Inside a crawler's gearbox, one gear has to pass the drive from the range shaft to the steering shaft, 132 mm away, slowing it 2.8 to 3 times. Its partner wheel will be cut to suit and has a space of 206 mm diameter, up to a sleeve on the sprocket axle. The range shaft carries an involute spline, module 1.5 with 20 teeth, 20° pressure angle, 33 mm across; sleeves and a retaining ring hold the gear along it and can be made to fit. Torque is 83 N m when the tracks slip and 188 N m when a wedged track jumps its sprocket. The shaft runs both ways at up to 1,150 rpm, in oil. Plan for 300 a year.

With module 4, 17 teeth drive 49: the ratio is 2.88, the centres are 4 × 66 / 2 = 132 mm apart, and the wheel is 204 mm across, inside its space with 1 mm to spare all round. Seventeen teeth is also about the fewest that a 20° hob cuts without undercutting the roots.

At the peak, the tooth force is 188 / 0.034 = 5.5 kN. On a 24 mm face that gives 5,500 / (24 × 4 × 0.30) = 191 MPa in the root. 16MnCr5, case-hardened, carries this with a tough core and has a hard flank against wear.

The gear is a plain disc without a hub, so the hob passes right through and both faces are turned square for the sleeves. The spline is broached. Between its 33 mm and the 58 mm root circle, 12 mm of metal remains.

CAD program (build123d, mm):

```python
"""Drive pinion."""

import math
from functools import cache
from build123d import *

def polar(r, angle, about=(0, 0)):
    return about[0] + r * math.cos(math.radians(angle)), about[1] + r * math.sin(math.radians(angle))


SPLINE = (1.5, 20)
CHANGE_MODULE, FINAL_MODULE, BACKLASH = 3, 4, 0.25
CENTRAL = (17, 49)
PINION_W = 24
POINT_DEPTH = 4.2  # teeth that slide into mesh are pointed by a 90 degree cutter


def outline(points, radius=0, grow=0):
    """A polygon, grown all round, with rounded corners."""
    turn = sum(a[0] * b[1] - a[1] * b[0] for a, b in zip(points, [*points[1:], points[0]]))
    with BuildSketch(mode=Mode.PRIVATE) as shape:
        Polygon(*(points if turn > 0 else points[::-1]), align=None)
        if grow:
            offset(amount=grow, kind=Kind.INTERSECTION)
        if radius:
            fillet(shape.vertices(), radius)
    return shape.sketch


def steps(start, *stages):
    """The corners (radius, z) of a stepped shaft or bore; each stage is (diameter, z at its end)."""
    return [corner for (d, end), z in zip(stages, (start, *(end for _, end in stages))) for corner in ((d / 2, z), (d / 2, end))]


def half_section(outside, inside=None, edge=0.5):
    """The half section between an outside and a bore, with its square edges chamfered."""
    corners = [*outside, *(inside or [(0, outside[0][1]), (0, outside[-1][1])])[::-1]]
    section = []
    for a, b, c in zip([corners[-1], *corners], corners, [*corners[1:], corners[0]]):
        before, after = Vector(*b) - Vector(*a), Vector(*c) - Vector(*b)
        if b[0] and before.normalized().cross(after.normalized()).Z > 0.999:
            size = min(edge, 0.45 * before.length, 0.45 * after.length)
            section += [tuple(Vector(*b) - before.normalized() * size)[:2], tuple(Vector(*b) + after.normalized() * size)[:2]]
        else:
            section.append(b)
    return section


def ring_section(d, bore, length, edge=0.5):
    return half_section(steps(0, (d, length)), steps(0, (bore, length)), edge)


def turned(section):
    """A half section, revolved about z."""
    with BuildPart(mode=Mode.PRIVATE) as piece:
        with BuildSketch(Plane.XZ):
            add(outline(section))
        revolve(axis=Axis.Z)
    return piece.part


def tip_d(teeth, module=CHANGE_MODULE):
    return module * (teeth + 2)


def involute(module, teeth, phase=0.0, backlash=BACKLASH, tip=1.1, root=1.25, angle=20):
    """The outline of involute teeth; the first stands at the angle phase."""
    pitch_r, pressure = module * teeth / 2, math.radians(angle)
    base_r, root_r, tip_r = pitch_r * math.cos(pressure), pitch_r - root * module, pitch_r + tip * module
    low = max(base_r, root_r)
    corner_r = root_r + 0.18 * (low - root_r)
    flank = []
    for r in (low, low + 0.4 * (tip_r - low), tip_r):
        roll = math.acos(base_r / r)
        flank.append((r, math.degrees((math.pi / 2 - backlash / module) / teeth + math.tan(pressure) - pressure - math.tan(roll) + roll)))
    edges = []
    for k in range(teeth):
        middle, foot = phase + 360 * k / teeth, flank[0][1] + math.degrees(0.08 * (low - root_r) / root_r)
        for way in (-1, 1):
            edges.append(Edge.make_three_point_arc(*(polar(r, middle + way * half) for r, half in flank)))
            if low > root_r:
                edges.append(Edge.make_line(polar(corner_r, middle + way * foot), polar(low, middle + way * flank[0][1])))
        edges.append(Edge.make_line(polar(tip_r, middle - flank[2][1]), polar(tip_r, middle + flank[2][1])))
        edges.append(Edge.make_three_point_arc(*(polar(r, middle + a) for r, a in ((corner_r, foot), (root_r, 180 / teeth), (corner_r, 360 / teeth - foot)))))
    return Face(Wire(edges))


def tooth_gaps(module, teeth, z0, z1, phase=0.0, backlash=BACKLASH, **form):
    """What the hob takes from a blank."""
    gaps = Face(Wire.make_circle(tip_d(teeth, module) / 2 + 2), [involute(module, teeth, phase, backlash, **form).outer_wire()])
    return Solid.extrude(Pos(0, 0, z0) * gaps, (0, 0, z1 - z0))


def point_cuts(teeth, phase):
    """The radius to which the pointing cutter runs in, and the angles of the gaps."""
    return CHANGE_MODULE * (teeth / 2 - 0.75), [phase + 360 * (k + 0.5) / teeth for k in range(teeth)]


def tooth_points(teeth, phase, z, way):
    """What the pointing cutter takes from the face at z, which looks along way."""
    inner, angles = point_cuts(teeth, phase)
    with BuildSketch(mode=Mode.PRIVATE) as mouth:
        with Locations((inner + 5, 0)):
            SlotCenterToCenter(10, 2 * POINT_DEPTH + 2)
    vee = extrude(Plane((0, 0, z + way), x_dir=(1, 0, 0), z_dir=(0, 0, -way)) * mouth.sketch, POINT_DEPTH + 0.95, taper=45, mode=Mode.PRIVATE)
    return [Rot(0, 0, angle) * vee for angle in angles]


def spline_hole(size=SPLINE):
    return involute(*size, backlash=-0.1, tip=1.1, root=0.5)


def spline_bore(size=SPLINE):
    return Solid.extrude(Pos(0, 0, -60) * spline_hole(size), (0, 0, 120))


SPLINE_PILOT = 28


def gear_blank(module, teeth, wide, bore=SPLINE_PILOT):
    return ring_section(tip_d(teeth, module), bore, wide)


def splined_wheel(module, teeth, wide, phase, pointed=()):
    with BuildPart(mode=Mode.PRIVATE) as wheel:
        add(turned(gear_blank(module, teeth, wide)))
        add([tooth_gaps(module, teeth, -1, wide + 1, phase), spline_bore()], mode=Mode.SUBTRACT)
        for way in pointed:
            add(tooth_points(teeth, phase, wide * (way > 0), way), mode=Mode.SUBTRACT)
    return wheel.part


DRIVE_PINION = (FINAL_MODULE, CENTRAL[0], PINION_W, 0)


@cache
def make_drive_pinion():
    return splined_wheel(*DRIVE_PINION)


result = make_drive_pinion()
```
